Two plain bearings carry the cam shaft that closes a hand-charged breaker, so 2000 are needed a year. Each sits in a 20 mm hole in a 5 mm steel plate and takes a 15.92 mm journal; measured from the plate's inner face, the shaft's 19 mm hexagon begins 2.1 mm inward, and a crank or ratchet wheel turns with the shaft from 6 mm outward. The plates' inner faces are 163 mm apart and a 1370 N spring pulls on the shaft 42 mm outside one of them, which loads the nearer bearing with 1370 × 207/167 = 1.7 kN; the shaft creeps round while it is charged, then snaps through about half a turn in roughly 50 ms, in dry indoor air.

A 5 mm plate alone would be a narrow steel bearing for a steel shaft under 1.7 kN. A tin bronze bush gives a better running pair and more width: 7.8 mm long on a 16 mm bore, 1700/(16 × 7.8) = 14 MPa.

It is drilled, reamed and turned in one chucking, so bore, outside and flange run true to one another. The body measures 20.04 mm and is pressed into the 20 mm hole, led in by a 0.5 mm chamfer. As reamed, the bore is 0.08 mm wider than the journal; pressing the bush in closes it by nearly the whole 0.04 mm of interference, so a little over 0.04 mm of play is left, in which the shaft still runs freely.

The flange sits on the inner face, where it stops the bush as it is pressed in and takes the end of the hexagon. Its 26 mm diameter covers the hexagon's corners, which measure 21.9 mm across, and its 2 mm thickness leaves 0.1 mm of end play on its side.

Outside, the body stands 0.8 mm proud of the plate, 0.2 mm short of the wheel or crank.

CAD program (FreeCAD, mm):

```python
"""Cam shaft bush."""

import FreeCAD as App
import Part
from FreeCAD import Vector

CHEEK_T = 5
JOURNAL_D = 16
BUSH_D = 20
TIGHT = 0.04
BUSH_FLANGE = (26, 2)


def turned(*steps, start=0):
    """Diameters and lengths, one after the other along z."""
    cylinders = []
    for d, length in steps:
        cylinders.append(Part.makeCylinder(d / 2, length, Vector(0, 0, start)))
        start += length
    return cylinders[0].multiFuse(cylinders[1:]).removeSplitter()


bottom = -CHEEK_T - 0.8
part = turned((BUSH_D + TIGHT, CHEEK_T + 0.8), BUSH_FLANGE, start=bottom)
rim = [e for e in part.Edges if abs(e.CenterOfMass.z - bottom) < 1e-4]
part = part.makeChamfer(0.5, rim)
part = part.cut(
    Part.makeCylinder(JOURNAL_D / 2, BUSH_FLANGE[1] - bottom + 2, Vector(0, 0, bottom - 1))
)

result = part
Part.show(result)
```
